On each of two fixed axles in a strap lift, something has to keep a pair of rollers apart, out at the ends where the straps run. That makes 200 a year.

Measure from the middle of the axle. The axle is 14 mm in diameter and ends against housing walls at ±237 mm. Each roller is 80 mm long and 20 mm across, with a 14.25 mm bore and 0.5 mm chamfers, and must turn freely beside its wall. Allow 0.3 mm of play at each roller face.

The second axle runs parallel, 24 mm away. Near the middle, a gearbox face stands 11 mm from the axle's axis and can rock a little closer under load. The only load is a light sideways push when a strap wanders.

Nothing here turns or carries real load, so a length of stock tube, sawn square, is enough. Aluminium keeps it light and needs no coating indoors.

The length follows from the row: 474 mm between the walls, less two 80 mm rollers and four gaps of 0.3 mm, leaves 312.8 mm.

Tube of 18 mm outside and 1.5 mm wall has a 15 mm bore, which slides over the 14 mm axle without machining. Its end bears on the flat of the roller's face, between the chamfers. At 18 mm it also lies 1 mm below the rollers' surface and leaves 2 mm to the gearbox. That gap is small, so the gearbox's movement under full load has to be measured.

CAD program (CadQuery, mm):

```python
"""Roller spacer. The origin is the centre of one end, and the tube runs along +z; the middle of the axle lies at z = 156.4."""

import cadquery as cq

LIFT_Y = 240
CHASSIS_T = 3
CHASSIS_INNER = LIFT_Y - CHASSIS_T
ROLLER_LENGTH = 80
SPACER_D = 18
SPACER_WALL = 1.5

SPACER_HALF = CHASSIS_INNER - ROLLER_LENGTH - 0.6
d = SPACER_D
length = 2 * SPACER_HALF
wall = SPACER_WALL

result = cq.Workplane("XY").circle(d / 2).circle(d / 2 - wall).extrude(length)
```
